- One of six identical square faces that form a cuboctahedral lattice cell.
- Datum: face centre, outer side at z = 0, inside negative, axes through the corners.
- Corners lie 50.8 mm out; each joins another such face at right angles.
- Eight 3.175 mm cube magnets sit flush with z = 0, in pairs 7.6 mm apart, 44 mm out on each half-axis.
- A robot's key, arms 18 mm wide and 35 mm long, enters along the axes and turns 45 degrees. Its pads, coned at 15 degrees, then pull with up to 16 N under the middle of each side.
- The robot's foot has guides 36.1 mm from the centre outside each side, and ridges out to 33.1 mm inside it.
- Cells may come down slightly off position.
- Indoors, dry. 540 a year.

Six identical faces need corners that mate with each other, so two opposite corners are forked and two have a single 4 mm finger, with 0.2 mm of play a side. A 0-80 screw slips through the first finger and cuts its thread in the others.

At 540 a year a mould does not pay. The face is printed solid in PLA, outer side down, so that the filament runs along the beams. These are 2.6 mm wide and 3.8 mm deep, which leaves about 0.2 mm to the foot's guides and ridges. Their undersides slope at 15 degrees to match the pads, flat enough that the key lifts them more than it spreads them.

Gussets start 37 mm out, 2 mm beyond the key's sweep, and leave about 38 mm of free beam. Magnet pockets are 3.4 mm square with four ramped ribs that yield as the magnet goes in and spare the thin walls. Chamfers of 1 mm on corners and gussets push a cell into line.

CAD program (CadQuery, mm):

```python
"""Cell face."""

import math
import cadquery as cq

PITCH = 101.6
NODE = PITCH / 2  # from a face's centre to its corners
BEAM = NODE / math.sqrt(2)  # from a face's centre to a beam's outer side
FACE_T = 3.8
BEAM_W, BEAM_LAND, BED_CHAMFER = 2.6, 0.4, 0.4
SEAT_SLOPE = 15
GUSSET_AT, GUSSET_LAND, GUSSET_TAPER, CORNER_W, CORNER_LEAD = 37, 0.8, 4.5, 13, 1
FINGER_W, FINGER_PLAY = 4, 0.2
MAGNET, MAGNET_AT, MAGNET_APART = 3.175, 44, 7.6
POCKET, POCKET_RIB, POCKET_LEAD, POCKET_CRUSH = 3.4, 0.8, 0.6, 0.3  # a magnet's pocket, whose ribs are tighter than the printer's scatter
CELL_PILOT = 1.2
CELL_CLEAR = 1.7


def polar(r, degrees):
    return r * math.cos(math.radians(degrees)), r * math.sin(math.radians(degrees))


def turned(points, degrees):
    c, s = polar(1, degrees)
    return [(x * c - y * s, x * s + y * c) for x, y in points]


def around(part, count, start_angle=0):
    """Copies of a part, evenly turned about the z axis."""
    copies = [part.rotate((0, 0, 0), (0, 0, 1), start_angle + 360 / count * k) for k in range(count)]
    ring = copies[0]
    for copy in copies[1:]:
        ring = ring.union(copy)
    return ring


MAGNETS = [(*p, 0) for k in range(4) for p in turned([(MAGNET_AT, -MAGNET_APART / 2), (MAGNET_AT, MAGNET_APART / 2)], 90 * k)]


def seat_z(r):
    """Height of the key's seat at the middle of a beam, r from the face's centre."""
    return (BEAM - BEAM_LAND - r) * math.tan(math.radians(SEAT_SLOPE)) - FACE_T


def magnet_pocket():
    """A pocket that clears the magnet but for four ramped ribs, which yield as it is pressed in and spare the thin walls."""
    wall, crest = POCKET / 2, (MAGNET - POCKET_CRUSH) / 2
    rib = (
        cq.Workplane("XZ")
        .polyline([(wall, 0), (crest, -POCKET_LEAD), (crest, -MAGNET), (wall, -MAGNET)])
        .close()
        .extrude(POCKET_RIB / 2, both=True)
    )
    return cq.Workplane("XY").rect(POCKET, POCKET).extrude(-MAGNET).cut(around(rib, 4))


# The outer side is z = 0. Two corners are forked, and two have a single finger.
# Every edge that slides past a neighbour has a lead-in, so that a cell which comes down a little off is pushed into line.
inner, end, half = BEAM - BEAM_W, NODE - FACE_T - FINGER_PLAY, CORNER_W / 2
beam_section = [(BEAM, 0), (inner + BED_CHAMFER, 0), (inner, -BED_CHAMFER), (inner, seat_z(inner)), (BEAM - BEAM_LAND, -FACE_T), (BEAM, -FACE_T)]
corner_section = [(GUSSET_AT, -CORNER_LEAD), (GUSSET_AT + CORNER_LEAD, 0), (NODE - CORNER_LEAD, 0), (NODE, -CORNER_LEAD), (NODE, BED_CHAMFER - FACE_T), (NODE - BED_CHAMFER, -FACE_T),
                  (GUSSET_AT + GUSSET_TAPER, -FACE_T), (GUSSET_AT, -CORNER_LEAD - GUSSET_LAND)]
beam = cq.Workplane("XZ").polyline(beam_section).close().extrude(BEAM - half, both=True)
corner = cq.Workplane("XZ").polyline(corner_section).close().extrude(NODE - GUSSET_AT, both=True)
blank = (
    cq.Workplane("XY")
    .polyline([p for k in range(4) for p in turned([(NODE - half, -half), (NODE + CORNER_LEAD, -half), (NODE + CORNER_LEAD, half), (NODE - half, half)], 90 * k)])
    .close()
    .extrude(-FACE_T)
    .faces(">Z")
    .edges()
    .chamfer(BED_CHAMFER)
)
face = around(corner, 4).union(around(beam, 4, start_angle=45)).intersect(blank)

middle, side = (end + NODE) / 2, (FINGER_W / 2 + half) / 2
fork = cq.Workplane("XY").center(middle, 0).rect(NODE - end, FINGER_W + 2 * FINGER_PLAY).extrude(-FACE_T)
finger = cq.Workplane("XY").pushPoints([(middle, side), (middle, -side)]).rect(NODE - end, half - FINGER_W / 2).extrude(-FACE_T)
face = face.cut(around(fork, 2)).cut(around(finger, 2, start_angle=90))

pocket = magnet_pocket()
for place in MAGNETS:
    face = face.cut(pocket.translate(place))

screw = cq.Workplane("XZ", origin=(NODE - FACE_T / 2, 0, -FACE_T / 2))
pilot = screw.circle(CELL_PILOT / 2).extrude(half, both=True)
clear = screw.circle(CELL_CLEAR / 2).extrude(-half)  # the screw slips through the first finger
face = face.cut(around(pilot, 4)).cut(around(clear, 2))

result = face
```
